A round ram can turn, and shaped punches in our bench press may turn no more than a quarter of a degree. This arm joins the ram to a guide rod that prevents it.

The datum is the ram's lower end face, a ring from 22.6 to 33.8 mm across. In its middle is a recess 22 mm wide and 6.5 mm deep. The tool holder, 44 mm across, screws up into the ram and traps the arm. Its neck, 21.85 mm across and 13 mm long, passes through the arm and must enter the recess without reaching the floor. The full pressing force, at most 35 kN, goes through the arm here.

The rod stands upright 104 mm to the left of the ram's axis. It is 9.3 mm across, with an M5 thread 13 mm deep in its foot. With the ram up, its end face is 25 mm below a fixed plate. The arm may not narrow that finger gap (ISO 13854). Shop air is damp. Make 300 a year.

Flat plate does this job. The arm is laser cut from S355, machined, ground parallel to 7.5 mm and blackened. Its top lies level with the ram's end, so the 25 mm finger gap stays open.

The thickness also suits the holder's neck, which enters the ram by 13 - 7.5 = 5.5 mm and stops 1 mm short of the floor. Under the ram the arm is squeezed with 35,000 / 497 = 70 N/mm2.

The hub is 44 mm across, like the holder, and the sides taper to a 22 mm end round the rod. The hub's 22 mm bore and the rod's seat are machined in one set-up, which keeps their distance true.

The rod stands in a blind seat, 9.4 mm across and 2.5 mm deep. A countersunk M5 screw draws it down from below, with its head flush. An M4 set screw through the back of the hub locks the arm on the holder's neck.

The part in build123d (millimetres):

```python
"""Guide arm. Clamped between the ram and the tool holder, and locked on the holder's neck by a set screw.
The guide rod stands in a blind seat, and a screw from below draws it down.
z = 0 is the underside, on the ram's axis; the ram's end face bears on the top, at z = 7.5"""

import math
from collections import namedtuple
from build123d import *

Thread = namedtuple("Thread", "d pitch core clear")  # major diameter, pitch, tap drill, clearance drill
M4 = Thread(4, 0.7, 3.3, 4.5)
M5 = Thread(5, 0.8, 4.2, 5.5)
ARM_T = 7.5
ARM_END_D = 22
HOLDER_D = 44
NECK_D = 22
GUIDE_X = -104
GUIDE_SEAT_D = 9.4
GUIDE_SEAT = 2.5
GUIDE_SCREW_HEAD = 11.2
ABOVE = (Align.CENTER, Align.CENTER, Align.MIN)
DOWN = (0, 0, -1)
REAR = (0, 1, 0)


def facing(at, way, aim=None):
    """A place whose z points along way, and whose x along aim."""
    return Plane(origin=at, x_dir=aim, z_dir=way).location


def round_bar(d, z0, z1, mode=Mode.ADD):
    with Locations((0, 0, min(z0, z1))):
        Cylinder(d / 2, abs(z1 - z0), align=ABOVE, mode=mode)


def bore(d, z0, z1):
    round_bar(d, z0, z1, Mode.SUBTRACT)


hub, end = HOLDER_D / 2, ARM_END_D / 2
lean = math.asin((hub - end) / -GUIDE_X)
back, across = math.sin(lean), math.cos(lean)
with BuildPart() as arm:
    with BuildSketch():
        Polygon((-hub * back, -hub * across), (-hub * back, hub * across), (GUIDE_X - end * back, end * across), (GUIDE_X - end * back, -end * across), align=None)
        Circle(hub)
        Circle(NECK_D / 2, mode=Mode.SUBTRACT)
        with Locations((GUIDE_X, 0)):
            Circle(end)
    extrude(amount=ARM_T)
    with Locations((GUIDE_X, 0)):
        bore(GUIDE_SEAT_D, ARM_T - GUIDE_SEAT, ARM_T)
    with Locations(facing((GUIDE_X, 0, 0), DOWN)):
        CounterSinkHole(M5.clear / 2, GUIDE_SCREW_HEAD / 2, counter_sink_angle=90)
    with Locations(facing((0, 0, ARM_T / 2), REAR)):
        bore(M4.d, 0, HOLDER_D)

result = arm.part
```
